The open right hand of a toy robot has a light in its palm. Coordinates: y along the forearm's axis, z out of the back of the hand, x toward the thumb.

- The forearm's end wall is 1.6 mm thick, with its outer face at y 35. It closes in two halves round the wrist, in a 7.7 mm bore with a flat 3.05 mm from the axis. With the hand in place the flat faces 28° from the palm's direction, toward the thumb.
- A clear lens, 7 mm across with a 9 mm flange 1 mm thick, shines out of the palm at y 43.1. It is fitted from the back, with a 3 mm lamp behind it.
- The lamp's two wires go back through the wrist.
- A cover closes the back of the hand afterwards, and is glued to hand and forearm.
- A child may pull on the fingers with 90 N.
- It carries nothing. 200,000 a year.

Fingers, thumb and palm all lie in one plane, so the mould parts through them and needs no slide. The piece is ABS. Three fingers and a thumb, each 7 mm thick, spread from the palm and are moulded solid. They take about twice as long to cool as 5 mm ones would, as (7/5)² = 2.

The palm is hollow and open at the back, which lets lens, lamp and wires go in before the cover closes it. The lens passes a 7.2 mm hole, and its flange rests on the hollow's floor. A raised rim surrounds it in the palm.

At the wrist, a 10.4 mm flange sits inside the forearm's wall and a 7.6 mm neck passes through it. A flat on the neck sets the hand's roll without any measuring. A channel 3.2 mm wide, open at the back, takes the wires through. It leaves about 28 mm² of neck, so a 90 N pull along the arm gives 90/28 = 3.2 MPa.

A pull across the fingers is worse, and sets their thickness. At the tip of the longest, 14.7 mm from the palm, 90 N gives 90 × 14.7 = 1,320 N mm; on a finger 5 mm thick, with a section modulus of π × 5³/32 = 12.3 mm³, that would be 107 MPa, and ABS yields at about 40. At 7 mm the section modulus is 33.7 mm³. Even without help from its neighbours the longest then has 1,320/33.7 = 39 MPa at the palm; beyond the webs it stands alone for 11.2 mm, with 90 × 11.2/33.7 = 30 MPa, and the thumb, whose tip is 12.1 mm from the palm, has at most 90 × 12.1/33.7 = 32 MPa there. The knuckle grooves leave 6.3 mm, or 24.5 mm³, and the one 9.2 mm from each tip has 90 × 9.2/24.5 = 34 MPa.

Three such fingers are wider together than the palm, so they fan out, 28° and 23° from one another. At 10° two of them would leave a slit of only 0.6 mm, and a blade of steel in the mould. Webs 4 mm thick fill the sharp ends of the gaps, between finger and thumb too, and end in a radius of 0.55 mm.

The fingers stand 0.8 mm proud of the palm's face, and reach 3.5 mm above their middle plane at the back. The cover's designer is asked to raise its edge beside them by 1 mm, from 2.7 to 3.7 mm above that plane. The model below doesn't include the cover.

The same pull would bend the neck alone with 90 × 29.4/22 = 120 MPa, so the glued cover has to share it. There the cover is a half ring 1.6 mm thick, whose middle lies 6 mm from the neck's. Each bears 2,650/6 = 440 N, which is 16 MPa in the neck and 11 MPa in the cover's 40 mm²; about 135 mm² of glue on the hand, which the raised edge leaves, carries it at 3.3 MPa.

The part in CadQuery (millimetres):

```python
"""Right hand."""

import math
import cadquery as cq

THIN = 1.6
DRAFT = 0.7
FOREARM = [(22, 7.4), (22.3, 8.5), (35, 7.6)]  # along, radius
WRIST_D = 7.6
HAND_ROLL = 118
WRIST_FLAT = 3  # from its axis: it sets the hand's roll
PALM_HALF, PALM_START, PALM_END, PALM_BACK, PALM_FRONT, PALM_Y, PALM_LENS_D = 7.6, 36.4, 49.8, 5.4, 2.7, 43.1, 7
FINGERS = [(-4.4, 42.4, -35, 16.5), (-1.6, 47, -7, 17.5), (3.6, 47, 16, 17), (4.8, 42.5, 46, 16)]  # root, spread, length; the thumb lies in the hand's plane
FINGER_D = 7  # 90 N across a tip gives 34 MPa at the knuckle
GAP_R, WEB_R, WEB_HALF = 0.5, 3, 2  # a circle that touches two fingers where their gap ends; the web behind it, and half its thickness


def sin(degrees):
    return math.sin(math.radians(degrees))


def cos(degrees):
    return math.cos(math.radians(degrees))


def tan(degrees):
    return math.tan(math.radians(degrees))


def block(x0, x1, y0, y1, z0, z1, draft=DRAFT, r=0):
    """A rectangle at z0 with corners of radius r, drawn to z1; it narrows by the draft on the way."""
    ends = []
    for z, less in ((0, 0), (z1 - z0, abs(z1 - z0) * tan(draft))):
        section = cq.Sketch().rect(abs(x1 - x0) - 2 * less, abs(y1 - y0) - 2 * less)
        if r:
            section = section.vertices().fillet(r - less)
        ends.append(section.moved(cq.Location((0, 0, z))))
    return cq.Workplane(origin=((x0 + x1) / 2, (y0 + y1) / 2, z0)).placeSketch(*ends).loft(ruled=True)


def post(x, y, d, z0, z1, draft=DRAFT):
    """A circle at z0, drawn to z1; it narrows by the draft on the way."""
    base, high = cq.Plane((x, y, z0), (0, 1, 0), (0, 0, z1 - z0)), abs(z1 - z0)
    if draft:
        solid = cq.Solid.makeCone(d / 2, d / 2 - high * tan(draft), high)
    else:
        solid = cq.Solid.makeCylinder(d / 2, high)
    return cq.Workplane(obj=solid.moved(cq.Location(base)))


def wrist_flat():
    """All that lies beyond the flat on the wrist. Drawn on -x, as the forearm has it; the hand turns it about y by HAND_ROLL."""
    return block(-WRIST_FLAT, -WRIST_D, FOREARM[2][0] - THIN, PALM_START - 0.2, -WRIST_D, WRIST_D, 0)


def finger(x, y, spread, long):
    r = FINGER_D / 2
    knuckles = [p for at in (long - 9.2, long - 5) for p in ((at - 0.4, r), (at, r - 0.35), (at + 0.4, r))]
    return (
        cq.Workplane(cq.Plane((x, y, 0), (sin(spread), cos(spread), 0), (0, 0, 1)))
        .polyline([(0, 0), (0, r), *knuckles, (long - r, r)])
        .threePointArc((long - r + r * cos(45), r * sin(45)), (long, 0))
        .close()
        .revolve(360, (0, 0, 0), (1, 0, 0))
    )


def web(one, other):
    """It fills the sharp end of the gap between two neighbouring fingers, and ends in a radius."""
    (x0, y0, a, _), (x1, y1, b, _), off = one, other, FINGER_D / 2 + GAP_R
    p, q = x0 * cos(a) - y0 * sin(a) + off, x1 * cos(b) - y1 * sin(b) - off
    x, y = ((p * part(b) - q * part(a)) / sin(b - a) for part in (sin, cos))  # the middle of the circle that touches both
    middle = (a + b) / 2
    filled = post(x - WEB_R * sin(middle), y - WEB_R * cos(middle), 2 * WEB_R, -WEB_HALF, WEB_HALF, 0)
    for way in (1, -1):
        filled = filled.cut(post(x, y, 2 * GAP_R + 0.1, 0, way * (WEB_HALF + 1), -18))  # it opens as the fingers' round sides do
    return filled


def hand_back():
    return block(-PALM_HALF, PALM_HALF, PALM_START, PALM_END, 0, PALM_BACK, 4, 3.4)


def make_right_hand():
    """y along the forearm, z out of the back of the hand, which the cover closes."""
    wall, r = FOREARM[2][0] - THIN, WRIST_D / 2
    hand = hand_back().union(block(-PALM_HALF, PALM_HALF, PALM_START, PALM_END, 0, -PALM_FRONT, 14, 3.4))
    hand = hand.union(
        cq.Workplane("YZ", origin=(0, PALM_Y, 0))
        .polyline([(0, -1), (5.3, -1), (5.1, -5.2), (4.4, -5.9), (0, -5.9)])
        .close()
        .revolve(360, (0, 0, 0), (0, 1, 0))
    )
    for row in FINGERS:
        hand = hand.union(finger(*row))
    for two in zip(FINGERS, FINGERS[1:]):
        hand = hand.union(web(*two))
    wrist = (
        cq.Workplane("YZ")
        .polyline([(wall - 1.5, 0), (wall - 1.4, -r - 1.4), (wall - 0.1, -r - 1.4), (wall, -r), (PALM_START + 1, -r), (PALM_START + 1, 0)])
        .close()
        .revolve(360, (0, 0, 0), (1, 0, 0))
        .cut(wrist_flat().rotate((0, 0, 0), (0, 1, 0), -HAND_ROLL))
    )
    return (
        hand.union(wrist)
        .cut(block(-PALM_HALF + THIN, PALM_HALF - THIN, PALM_START + THIN + 0.2, PALM_END - THIN - 0.2, -1, 7, -DRAFT, 2))
        .cut(block(-1.6, 1.6, wall - 3, PALM_Y, -0.9, 7, -DRAFT))  # way for the lamp's wires
        .cut(post(0, PALM_Y, PALM_LENS_D + 0.2, 0, -7, 0.55))
    )


result = make_right_hand()
```
